- Seats one end of a coil spring on a flat steel face, centres it and keeps it from coming off. There is no guide rod.
- Spring: 7 mm wire, 90 mm outside, 76 mm inside, closed ends of 0.8 turn, in which the wire climbs 3.5 mm. It pushes with up to 600 N.
- The spring lies level. At half of the places a free buffer of about 1.5 kg hangs on its far end, some 180 mm out, so the end coil must hold without tools or clips.
- Clamp: a steel disc of 56 mm with a stem 20 mm across and 22 mm long. The stem passes through the seat and stops on the steel face.
- Surroundings: grease, dust, -20 to 60 °C.
- Yearly need: 320.

Rubber can both grip the coil and let it snap past a bead, so the seat does the work of a clip. NBR stands the grease. It is pressed in a mould whose split ring forms the groove behind the bead.

From the steel face outward there is first a flange, 90 mm across and 2 mm thick, under the whole end coil. Next comes a plug of 77.6 mm, which stands 0.8 mm a side into the 76 mm coil and centres it. At its tip the wire reaches 9 mm up. Beyond it, at 11.5 mm, a bead of 80 mm holds the coil by 2 mm a side for about 0.8 turn; then the wire climbs across the bead. Turn the spring so that this crossing lies away from the top, where the buffer's weight pulls. A slope down to 71 mm leads the spring on.

The seat is 23 mm long and the clamp's stem 22 mm. Tightening squeezes the rubber by 1 mm and then stops on steel, so nobody can crush it. The bore is 20.2 mm at the steel face and widens to 21.2 mm at the clamp's disc.

CAD program (CadQuery, mm):

```python
"""Spring seat. Rubber: the spring's end coil snaps over the bead, and the cap squeezes the seat until its stem meets steel."""

import cadquery as cq

SPRING_WIRE = 7
SPRING_OD = 90
SEAT_FLANGE_T, SEAT_GRIP_L, SEAT_D, SEAT_L = 2, 14, 70, 23
SEAT_GRIP, SEAT_BEAD, SEAT_BEAD_Z = 0.8, 2, 11.5  # how far the rubber stands into the end coil, and its bead behind that coil
SEAT_STEM_D = 20
SEAT_GRIP_D, SEAT_BEAD_D = [SPRING_OD - 2 * SPRING_WIRE + 2 * more for more in (SEAT_GRIP, SEAT_BEAD)]


def half_section(points):
    """The section of a round piece, from (diameter, z) points."""
    return cq.Workplane("XZ").polyline([(d / 2, z) for d, z in points]).close()


SEAT_BORE = SEAT_STEM_D + 0.2
SPRING_SEAT = [(SEAT_BORE, 0), (SPRING_OD, 0), (SPRING_OD, SEAT_FLANGE_T), (SEAT_GRIP_D, SEAT_FLANGE_T), (SEAT_GRIP_D, SEAT_BEAD_Z - 1.5), (SEAT_BEAD_D, SEAT_BEAD_Z), (SEAT_D + 1, SEAT_GRIP_L), (SEAT_D, SEAT_L - 1), (SEAT_D - 2, SEAT_L), (SEAT_BORE + 1, SEAT_L)]

result = half_section(SPRING_SEAT).revolve(360, (0, 0, 0), (0, 1, 0))
```
